At 50 mN m, this compound gear is the hardest-worked free-running gear in a micro servo's train. It turns at up to 330 rpm on a fixed 1 mm hardened pin, standing on another gear at z = 0 and held down by a stop at z = 5.6. Both its mates lie on one parallel axis, 6.02 mm away including 0.02 mm of play: a driving pinion of 10 teeth, module 0.3, shifted +0.25, whose teeth end at z = 1.85, and a driven wheel of 23 teeth, module 0.4, shifted -0.3, from z = 2.0 to 5.5. All teeth have a 20° pressure angle. A larger wheel turns below, its top at z = -0.35 and able to rise 0.15 mm. Play on the pin shows directly as slack in the steering. Temperatures reach 50 °C, and 30,000 gears are needed a year.

With 6.00 mm between axes, less play, the mates fix 30 teeth for the wheel and 7 for the pinion. The pinion is shifted +0.3, which thickens its few teeth.

The pinion passes about 32 N (50 / 1.4, less 10 % lost in the mesh) over a 3.5 mm face: 32 / (3.5 × 0.4) = 23 MPa before form and notch factors, and an estimated 73 MPa with them. The wheel's teeth carry more: 50 / 4.5 = 11 N over a 1.7 mm face, so 11 / (1.7 × 0.3) = 22 MPa before those factors and an estimated 84 MPa with them. That calls for PA6-GF30. It holds a stall at room temperature but has no margin left at 50 °C, which needs testing.

The wheel is 1.7 mm thick, leaving 0.3 mm below the driven wheel and 0.2 mm when this gear floats up. Its upper side is dished to a 1 mm web between hub and rim, so the moulding cools more evenly.

The bore is 1.03 mm. The 0.03 mm of play keeps steering slack low and still lets the gear turn. It runs the full 5.5 mm, which steadies the gear against tipping. The gate is sunk 0.3 mm into the underside, clear of the gear below.

CAD program (build123d, mm):

```python
"""Gear C."""

from collections import namedtuple
from math import acos, cos, pi, radians, sin, tan
from build123d import *

SMALL_LEAD_IN = 0.15
INSIDE_R = 0.25
DECK_TOP = 15.7
Stage = namedtuple("Stage", "module pinion wheel shift pinion_addendum wheel_addendum")  # in modules: pinions are shifted out, wheels in
STAGES = [Stage(0.2, 8, 49, 0.45, 1.37, 0.6), Stage(0.25, 9, 39, 0.5, 1.42, 0.65), Stage(0.3, 10, 30, 0.25, 1.3, 0.75), Stage(0.4, 7, 23, 0.3, 1.27, 0.55)]
PRESSURE_ANGLE = radians(20)
THINNING, FLANK_DEPTH = 0.03, 0.85  # in modules: backlash a tooth; the involute's depth under the pitch circle
GAP = 0.2
PIN_FLOAT, SHAFT_FLOAT = 0.1, 0.15  # end float of this gear and of the one it stands on; of the gear that drives it
GEAR_C_PLAY = 0.03
FACE_A, FACE_B, FACE_C, FACE_OUT = 0.8, 1.4, 1.7, 3.5
DECK_RELIEF = 0.3
PIN_BOSS_H = 0.15
GEAR_A_Z = DECK_TOP - DECK_RELIEF + PIN_BOSS_H
GEAR_B_Z = GEAR_A_Z + FACE_A + PIN_FLOAT + GAP
GEAR_C_Z = GEAR_B_Z + FACE_B + SHAFT_FLOAT + GAP
OUTPUT_Z = GEAR_C_Z + FACE_C + PIN_FLOAT + GAP
GEAR_C_TOP = OUTPUT_Z + FACE_OUT
WEB, WEB_D, HUB_D = 1.0, 7, 4.2
GATE_X, GATE_WELL_D, GATE_WELL_DEPTH = -2.7, 1.2, 0.3  # across from a tooth of each pinion
PIN_D = 1


def polar(r, angle):
    return r * cos(angle), r * sin(angle)


def bore(d, mouth, end, lead_in):
    """A round hole on the z axis from its chamfered mouth to its end."""
    way = 1 if end > mouth else -1
    with BuildPart() as hole:
        with BuildSketch(Plane.XZ):
            with BuildLine():
                Polyline((0, mouth), (d / 2 + lead_in, mouth), (d / 2, mouth + way * lead_in), (d / 2, end), (0, end), close=True)
            make_face()
        revolve(axis=Axis.Z)
    return hole.part


def disc(d, x, z):
    with BuildSketch(Plane((x, 0, z))) as outline:
        Circle(d / 2)
    return outline.sketch


def gear_outline(module, teeth, shift, addendum, gap_at):
    """Involute spur teeth whose flanks run into full round roots; one gap faces the angle gap_at."""
    pitch_r = module * teeth / 2
    base_r, tip_r = pitch_r * cos(PRESSURE_ANGLE), pitch_r + module * addendum
    start_r, end_r = max(base_r, pitch_r - FLANK_DEPTH * module), tip_r + 0.05 * module

    def roll(r):
        return acos(min(base_r / r, 1))

    def half_gap(r):
        tooth = (pi / 2 + 2 * shift * tan(PRESSURE_ANGLE) - THINNING) / teeth
        return pi / teeth - tooth - (tan(PRESSURE_ANGLE) - PRESSURE_ANGLE) + (tan(roll(r)) - roll(r))

    lean = roll(start_r) - half_gap(start_r)
    root_r = base_r * (1 / cos(lean) + tan(lean) - tan(roll(start_r)))
    radii = [start_r + (end_r - start_r) * (k / 5) ** 1.5 for k in range(6)]
    with BuildSketch() as gap:
        with BuildLine():
            for side in (1, -1):
                flank = Spline(*[polar(r, side * half_gap(r)) for r in radii])
                Line(flank @ 1, (tip_r + module, 0))
            ThreePointArc(polar(start_r, half_gap(start_r)), (root_r, 0), polar(start_r, -half_gap(start_r)))
        make_face()
    with BuildSketch() as outline:
        Circle(tip_r)
        with PolarLocations(0, teeth, gap_at):
            add(gap.sketch, mode=Mode.SUBTRACT)
    return outline.sketch


def wheel_outline(stage, mate_at):
    return gear_outline(stage.module, stage.wheel, -stage.shift, stage.wheel_addendum, mate_at)


def pinion_outline(stage, mate_at):
    return gear_outline(stage.module, stage.pinion, stage.shift, stage.pinion_addendum, mate_at + 180 / stage.pinion)


wheel = wheel_outline(STAGES[2], 0)
face = FACE_C
pinion = pinion_outline(STAGES[3], 0)
height = GEAR_C_TOP - GEAR_C_Z
bore_d = PIN_D + GEAR_C_PLAY

with BuildPart() as gear:
    extrude(wheel, face)
    extrude(pinion, height)
    # a thick wheel is dished to its web
    if face > WEB + INSIDE_R:
        with BuildSketch(Plane.XZ) as dish:
            with Locations((HUB_D / 2, WEB)):
                Rectangle((WEB_D - HUB_D) / 2, face - WEB, align=Align.MIN)
            fillet(dish.vertices().group_by(Axis.Y)[0], INSIDE_R)
        revolve(axis=Axis.Z, mode=Mode.SUBTRACT)
    add(bore(bore_d, 0, height, SMALL_LEAD_IN), mode=Mode.SUBTRACT)
    # a well keeps the gate's scar off what lies below; across from it, the weld line runs up the middle of a tooth
    extrude(disc(GATE_WELL_D, GATE_X, 0), GATE_WELL_DEPTH, mode=Mode.SUBTRACT)

result = gear.part
```
